Lower half of a quadcopter's folding arm, for the arms that fold anticlockwise. Datum: hinge axis, u outward, z from the joint with the upper half.

- Hinge: 5.5 mm post; the arm rests on a face at z -4 and folds 128°. The fixed housing's wall ends at u 3.5.
- A spring nose, 0.8 mm radius, presses at 234° below z 0 and should click open and folded. It is in place before the arm is lowered on, and yields 1 mm.
- Upper half: 3.8 mm bosses at u 12.5 and 21.5, ending at z -1.4; screws from below.
- Drive unit from above: flange at z -2.9, 10.6 mm sleeve at u 34.8, 7.2 mm tube at u 48, 3.8 mm bosses at v ±10.2 beside it. Its motor needs air from above.
- Four wires, 0.8 and 0.6 mm, wind round the hinge.
- Folded, the next arm's rotor axis is 28.1 mm away.
- Landing: 7.4 N upward at u 35.3, on a foot that bears on the underside at z -4 and is screwed from below to the bosses at v ±10.2.
- 200,000 a year.

The half is an open channel, so wires and drive can be laid in from above. It is moulded in ABS with 1.1 mm walls, tapering from 16 mm wide at the hinge to 13.6 mm at the motor. The round pod has a radius of 13.75 mm, which leaves 0.6 mm to its folded neighbour.

At the root a drum of 6.4 mm radius carries two notches, 128° apart, into which the spring nose sinks 0.5 mm. The vees themselves are cut 1.1 mm deep for open and 0.7 mm for folded. The drum's wall is only 1 mm, so a 3 mm spoke backs each notch. The notches flare at the bottom to ride over the spring nose in assembly.

The wires are gripped in a stepped comb, then run between the 7.5 mm hub and a curved fence that keeps them out of the stop. Two lips reach into the upper half and share the landing load with the screws. Two round bulges in the drive unit's opening and a curved slot beyond it let air down to the motor.

CAD program (build123d, mm):

```python
"""Arm lower. The hinge axis is at the origin; the joint with the upper half, the brief's z 0, lies at z = 31 here."""

import math
from build123d import *

WALL = 1.1
RIB = 1.0
DRAFT = 1.5  # degrees, outside walls
FINE = 0.6  # degrees, bosses, ribs and bores
SHUT_OFF = 3  # degrees, edges of the openings in which a mould's halves shut on each other
COVE, ROOT = 0.55, 0.3  # radii: inside corners between walls, and roots of ribs and bosses
PLAY = 0.2  # between mouldings that move
CLEAR = 1.9
HEAD_ROOM = 3.7
BOSS = 3.8  # takes a screw's thread
WELL = 5.8  # takes a screw's head, and the tip of the boss opposite
SEAM = 31  # height of the joint with the upper half
ARM = 48  # hinge to rotor
FOLD = 128
POST = 5.5
HUB = 7.5
SHOULDER = 3.5  # the arm's walls begin here, and the fixed housing's wall ends here as the open stop
CAM_R, CAM_WALL, FENCE_END = 6.4, 1, 215
CAM_PLAN = [(0, 0, CAM_R), (6, 0, CAM_R)]
LEAF_ANGLE = 234
LEAF_NOSE = 0.8
LEAF_PRELOAD = 0.5
NOTCHES = [(LEAF_ANGLE, 0.5, 58, -45), (LEAF_ANGLE - FOLD, 0.5, -18, 60)]  # open and folded: angle, depth to which the nose sinks, slope of the flank that holds and of the other
MODULE = 0.3
PINION_TEETH = 14
GEAR_TEETH = 74
MOTOR_U = ARM - MODULE * (PINION_TEETH + GEAR_TEETH) / 2
TUBE = 7.2
SLEEVE = 10.6
SLEEVE_SLIT = 4.2
ARM_HALF, ARM_EDGE = 4, 0.7
ARM_TOP, ARM_BOTTOM = SEAM + ARM_HALF, SEAM - ARM_HALF
ARM_PLAN = [(0, 0, 8), (MOTOR_U, 0, 6.8)]
ARM_SCREWS, ARM_SEAT, ARM_SPIGOT = (12.5, 21.5), 28.4, 1.4
LIP, LIP_TOP = (16, 31.5), 33.4
LEAD, LIGHT_LEAD, LEAD_Z = 0.8, 0.6, 32.8  # the motor's pair lies over this height, the light's under it
COMB_U, COMB_V, COMB_GRIP = 17, -3.5, 0.1  # an open, stepped slot that squeezes each pair so much
POD_R = 13.75
FOOT_SCREW_V = 10.2
INLET_U, INLET_V, INLET = 42.4, 3.6, 4.4  # the propeller's wash passes down the motor
FLOOR_SLOT_R, FLOOR_SLOT, FLOOR_SLOT_ARC = 9, 4, 84


def lean(height, degrees):
    return abs(height) * math.tan(math.radians(degrees))


def polar(radius, degrees, centre=(0, 0)):
    return centre[0] + radius * math.cos(math.radians(degrees)), centre[1] + radius * math.sin(math.radians(degrees))


def belt(circles, z=0, inset=0):
    """The outline that a belt takes round circles (x, y, radius), anticlockwise."""
    circles = [(Vector(x, y, z), max(r - inset, 0.05)) for x, y, r in circles]
    normals = []
    for (a, ra), (b, rb) in zip(circles, circles[1:] + circles[:1]):
        normals.append(math.atan2((b - a).Y, (b - a).X) - math.acos((ra - rb) / (b - a).length))
    rim = lambda circle, angle: circle[0] + Vector(math.cos(angle), math.sin(angle)) * circle[1]
    edges = []
    for k, circle in enumerate(circles):
        start, end = normals[k - 1], normals[k]
        edges.append(Edge.make_three_point_arc(rim(circle, start), rim(circle, start + (end - start) % math.tau / 2), rim(circle, end)))
        edges.append(Edge.make_line(rim(circle, end), rim(circles[(k + 1) % len(circles)], end)))
    return Wire(edges)


def drafted(circles, z0, z1, inset=0, draft=DRAFT, edge=0):
    """A belt outline at z0, drawn to z1 with draft; its far edge may be rounded."""
    solid = Solid.make_loft([belt(circles, z0, inset), belt(circles, z1, inset + lean(z1 - z0, draft))], ruled=True)
    return solid.fillet(edge, solid.edges().group_by(Axis.Z)[-1 if z1 > z0 else 0]) if edge else solid


def block(x0, x1, y0, y1, z0, z1, draft=FINE):
    """A rib or window: its rectangle at z0, narrowing toward z1."""
    ring = lambda z, d: Wire.make_polygon([(x0 + d, y0 + d, z), (x1 - d, y0 + d, z), (x1 - d, y1 - d, z), (x0 + d, y1 - d, z)])
    return Solid.make_loft([ring(z0, 0), ring(z1, lean(z1 - z0, draft))], ruled=True)


def post(at, z0, z1, d, draft=FINE):
    """A boss or hole: d across at z0, narrowing toward z1; with a negative draft it widens."""
    plane = Plane((*at, z0), x_dir=(1, 0, 0), z_dir=(0, 0, z1 - z0))
    if not draft:
        return Solid.make_cylinder(d / 2, abs(z1 - z0), plane)
    return Solid.make_cone(d / 2, d / 2 - lean(z1 - z0, draft), abs(z1 - z0), plane)


def rooted(feature, z, radius=ROOT):
    """A boss or rib with a round root where it stands on a floor at z. What lay under the floor is left off."""
    box = feature.bounding_box()
    plate = block(box.min.X - 2, box.max.X + 2, box.min.Y - 2, box.max.Y + 2, z, box.min.Z - 1, 0)
    both = plate.fuse(feature)
    return both.fillet(radius, [e for f in both.faces() for w in f.inner_wires() for e in w.edges() if abs(e.center().Z - z) < 0.001]).cut(plate).solids()[0]


def turned(points, at=(0, 0)):
    """A profile of (radius, z) revolved about an upright axis."""
    return Solid.revolve(Face(Wire.make_polygon([(r, 0, z) for r, z in points])), 360, Axis.Z).moved(Location((*at, 0)))


def screw_well(at, outside, seat, top, spigot=0, play=0.1, clear=CLEAR):
    """From below: room for a screw's head up to its seat, the hole for its shank, and a socket for the boss opposite."""
    mouth = (BOSS + play) / 2 + lean(spigot, FINE)
    socket = [(clear / 2, top - spigot), ((BOSS + play) / 2, top - spigot), (mouth, top - 0.3), (mouth + 0.15, top)] if spigot else [(clear / 2, top)]
    return turned([(0, outside), (HEAD_ROOM / 2 + lean(seat - outside, FINE), outside), (HEAD_ROOM / 2, seat), (clear / 2, seat), *socket, (0, top)], at)


def arc_slot(centre, radius, middle, span, width, z0, z1):
    with BuildPart() as slot:
        with BuildSketch(Plane.XY.offset(z0)):
            SlotArc(Edge.make_three_point_arc(*(polar(radius, middle + k * span / 2, centre) for k in (-1, 0, 1))), width)
        extrude(amount=z1 - z0)
    return slot.part


def one(part):
    """The builder's part as a single solid."""
    (solid,) = part.part.solids()
    return solid


def arm_channel(z, inset=0):
    return drafted(ARM_PLAN, SEAM, z, inset, edge=0 if inset else ARM_EDGE)


def arm_root(z):
    """What is taken from round the hinge, so that the arm's two shoulders stand free."""
    return block(-12, SHOULDER, -12, 12, SEAM, z, -SHUT_OFF)


def pod(z, inset=0, edge=0):
    body = post((ARM, 0), SEAM, z, 2 * (POD_R - inset), DRAFT)
    return body.fillet(edge, body.edges().group_by(Axis.Z)[-1 if z > SEAM else 0]) if edge else body


def arm_bore(z0, z1):
    """The bore about a journal, with its lead-in at z1."""
    r = (POST + PLAY) / 2 - lean(z1 - z0, FINE) / 2
    mouth = r + lean(z1 - z0, FINE)
    return turned([(0, z0), (r, z0), (mouth, z1 - math.copysign(0.3, z1 - z0)), (mouth + 0.3, z1), (0, z1)])


def cam_notch(angle, depth, holds, back):
    """A vee for the detent's nose, which bears on one flank and clears the other. It flares below, to ride over the nose in assembly."""
    a, b = (Vector(polar(1, angle + slope)) for slope in (holds, back))
    nose = Vector(polar(CAM_R - depth + LEAF_NOSE, angle))
    rings = []
    for z, flare in ((SEAM, 0), (ARM_BOTTOM + 0.7, 0.04), (ARM_BOTTOM, 0.04 + LEAF_PRELOAD)):
        p, q = a.dot(nose) - LEAF_NOSE - flare, b.dot(nose) - LEAF_NOSE - 0.15 - flare
        apex = ((p * b.Y - q * a.Y) / a.cross(b).Z, (q * a.X - p * b.X) / a.cross(b).Z)
        rings.append(Wire.make_polygon([(*apex, z), *((*polar(4, angle + slope - math.copysign(90, slope), apex), z) for slope in (holds, back))]))
    return Solid.make_loft(rings, ruled=True)


def cam_spoke(angle, width, top):
    """It backs the cam's ring from the hub."""
    return block(HUB / 2 - 0.5, CAM_R - 0.5, -width / 2, width / 2, top, ARM_BOTTOM + WALL, -FINE).rotate(Axis.Z, angle)


def lead_fence(top):
    """It keeps the leads on the hub and out of the open stop, and pushes them back into the fixed housing as the arm unfolds."""
    r = CAM_R - CAM_WALL / 2
    with BuildPart() as fence:
        with BuildSketch(Plane.XY.offset(SEAM)):
            with BuildLine() as middle:
                Line((SHOULDER + WALL - CAM_WALL / 2, -r), (0, -r))
                CenterArc((0, 0), r, 270, FENCE_END - 270)
            SlotArc(middle.wire(), CAM_WALL)
        extrude(amount=top - SEAM)
    return fence.part


def air_inlets(z0, z1):
    return [post((INLET_U, side * INLET_V), z0, z1, INLET, 0) for side in (1, -1)]


floor, roof = ARM_BOTTOM + WALL, ARM_TOP - WALL
with BuildPart() as arm:
    add([arm_channel(ARM_BOTTOM), pod(ARM_BOTTOM)])
    add(arm_root(ARM_BOTTOM), mode=Mode.SUBTRACT)
    add(drafted(CAM_PLAN, SEAM, ARM_BOTTOM, draft=FINE))
    add([drafted(ARM_PLAN, SEAM, floor, WALL, edge=COVE).cut(arm_root(floor).moved(Pos(WALL, 0))), pod(floor, WALL, 0.5), drafted(CAM_PLAN, SEAM, floor, CAM_WALL, FINE, ROOT)], mode=Mode.SUBTRACT)
    # The hub, ribbed to the first screw's well, and the cam with the detent's two notches
    add([rooted(post((0, 0), roof, floor, HUB, -FINE), floor), rooted(block(HUB / 2 - 0.5, ARM_SCREWS[0] - 2.5, -RIB / 2, RIB / 2, SEAM, floor, -FINE), floor), lead_fence(roof - 0.1)])
    add([cam_spoke(LEAF_ANGLE, 3, LEAD_Z - 1), cam_spoke(LEAF_ANGLE - FOLD / 2, RIB, SEAM), cam_spoke(LEAF_ANGLE - FOLD, 3, SEAM)])
    add([cam_notch(*notch) for notch in NOTCHES], mode=Mode.SUBTRACT)
    # Two lips locate the upper half and carry the pod's load to the screws; the leads are laid in the comb from above
    (_, _, wide), (_, _, narrow) = ARM_PLAN
    inner = wide - WALL
    lip = rooted(block(*LIP, inner - 1.25, inner - 0.1, floor, LIP_TOP), floor).fuse(block(*LIP, inner - 0.5, inner + 0.3, floor, SEAM, 0))
    lip = lip.rotate(Axis.Z, -math.degrees(math.asin((wide - narrow) / MOTOR_U)))
    comb = block(COMB_U - RIB / 2, COMB_U + RIB / 2, -5.6, -1.4, LIP_TOP + 0.3, floor, -FINE)
    steps = ((LIGHT_LEAD, LEAD_Z - LIGHT_LEAD, 0), (LEAD, LEAD_Z, 0), (LEAD, LIP_TOP, -35))
    comb = comb.cut(*(block(COMB_U - 2, COMB_U + 2, COMB_V - d + COMB_GRIP / 2, COMB_V + d - COMB_GRIP / 2, z, roof, slope) for d, z, slope in steps))
    add([lip, lip.mirror(Plane.XZ), comb])
    # Screw wells, and the openings for the drive unit, the leads and the motor's air
    add([rooted(post((u, 0), SEAM, floor, WELL, -FINE), floor) for u in ARM_SCREWS])
    add([arm_bore(roof, ARM_BOTTOM), *(screw_well((u, 0), ARM_BOTTOM, ARM_SEAT, SEAM, ARM_SPIGOT) for u in ARM_SCREWS)], mode=Mode.SUBTRACT)
    add(block(MOTOR_U - 5.8, MOTOR_U, -SLEEVE_SLIT / 2, SLEEVE_SLIT / 2, ARM_BOTTOM, floor, 0), mode=Mode.SUBTRACT)
    add([*air_inlets(ARM_BOTTOM, floor), arc_slot((ARM, 0), FLOOR_SLOT_R, 0, FLOOR_SLOT_ARC, FLOOR_SLOT, ARM_BOTTOM, floor)], mode=Mode.SUBTRACT)
    add(drafted([(ARM, 0, TUBE / 2 + 0.1), (MOTOR_U, 0, SLEEVE / 2 + 0.1)], floor + COVE, ARM_BOTTOM, draft=0), mode=Mode.SUBTRACT)
    add([block(ARM - 0.9, ARM + 0.9, -5.1, 5.1, ARM_BOTTOM, floor, 0), *(post((ARM, side * FOOT_SCREW_V), ARM_BOTTOM, floor + COVE, BOSS + 0.1, 0) for side in (1, -1))], mode=Mode.SUBTRACT)

result = one(arm)
```
